- Closes the roof and both sides of a bench pump's case. The chassis has floor, front and rear.
- Datum: middle of the chassis, outside of its front wall, underside of its floor.
- Side flanges: outer faces at ±117.2 mm. Each has four M4 threads, at depth/height 10/37, 58/246, 281/248 and 281/37 mm.
- The front wall leans back 35° from 184 mm up and ends 66 mm deep. The rear wall stands at 291 mm, and a 45° bevel, 17 mm high and 17 mm deep, joins it to the floor.
- Both walls end 278.5 mm up and are 231 mm wide, with 10 mm top corners. Foam 3 mm thick seals their top edges, squeezed to 2 mm.
- Two handles stand on the roof, with bars beneath it. Their M4 screws sit at ±63 mm, 115 and 241 mm deep, and lift 18 kg (177 N).
- IP31; wiped with water and 70% ethanol.
- 200 a year.

The cover must shed water and pass the pump's weight from the handles to the chassis. I make it from one sheet of 1.5 mm stainless 304, laser-cut, with two rolled corners. The roof then has no seam, and only the walls' top edges need foam.

- **Fit:** 235 mm inside leaves 0.3 mm beside each flange. The roof's underside lies 2 mm above the walls, and the 12 mm inner corners run round their 10 mm ones, so the foam is squeezed evenly.
- **Front edge:** the roof reaches about 7 mm beyond the top of the leaning wall. Water runs off in front of the foam joint. The sides follow the slope.
- **Screws:** eight 5 mm holes give each M4 screw 0.5 mm of play. Shared evenly, the weight puts 177 / 8 = 22 N on each.
- **Handles:** four 4.5 mm holes let their screws through to the bars, which take the pull.
- **No vents:** the only holes are those for the screws.

The part in CadQuery (millimetres):

```python
"""Cover.

x runs from the middle, y from the cover's front edge and z from the bench:
the origin lies 3 mm in front of the brief's datum and 18 mm below it.
"""

from math import radians, tan
import cadquery as cq

CASE_W, CASE_D, CASE_TOP, FOOT_H = 238, 297, 300, 18
SHEET = 1.5
COVER_R = 9 * SHEET  # the tightest corner that the rolls give
LEAN, COVER_KNEE, VISOR, HEEL = 35, 205, 6, 17
INNER_X = CASE_W / 2 - SHEET
COVER_SCREWS = [(13, 55), (61, 264), (284, 266), (284, 55)]
HANDLE_X = 63
HANDLE_Y = 181
HANDLE_SPAN = 126
HANDLE_SCREWS = [(x, HANDLE_Y + y * HANDLE_SPAN / 2) for x in (-HANDLE_X, HANDLE_X) for y in (-1, 1)]

brow = (CASE_TOP - VISOR - COVER_KNEE) * tan(radians(LEAN))

inside = (
    cq.Workplane("XY")
    .box(2 * INNER_X, CASE_D, CASE_TOP - SHEET, centered=(True, False, False))
    .edges("|Y and >Z")
    .fillet(COVER_R - SHEET)
)

side = (
    cq.Workplane("YZ")
    .polyline([
        (0, FOOT_H), (CASE_D - HEEL, FOOT_H), (CASE_D, FOOT_H + HEEL), (CASE_D, CASE_TOP + 1),
        (brow, CASE_TOP + 1), (brow, CASE_TOP - VISOR), (0, COVER_KNEE),
    ])
    .close()
    .extrude(CASE_W, both=True)
    .edges("|X")
    .edges(cq.selectors.NearestToPointSelector((0, 0, COVER_KNEE)))
    .fillet(15)
    .edges("|X")
    .filter(lambda e: e.Center().z < COVER_KNEE / 2)
    .fillet(8)
)

cover_holes = cq.Workplane("YZ").pushPoints(COVER_SCREWS).circle(5 / 2).extrude(CASE_W, both=True)
handle_holes = (
    cq.Workplane("XY", origin=(0, 0, CASE_TOP - SHEET))
    .pushPoints(HANDLE_SCREWS)
    .circle(4.5 / 2)
    .extrude(SHEET)
)

cover = (
    cq.Workplane("XY", origin=(0, 0, FOOT_H))
    .box(CASE_W, CASE_D, CASE_TOP - FOOT_H, centered=(True, False, False))
    .edges("|Y and >Z")
    .fillet(COVER_R)
    .cut(inside)
    .intersect(side)
    .cut(cover_holes)
    .cut(handle_holes)
)

result = cover
```
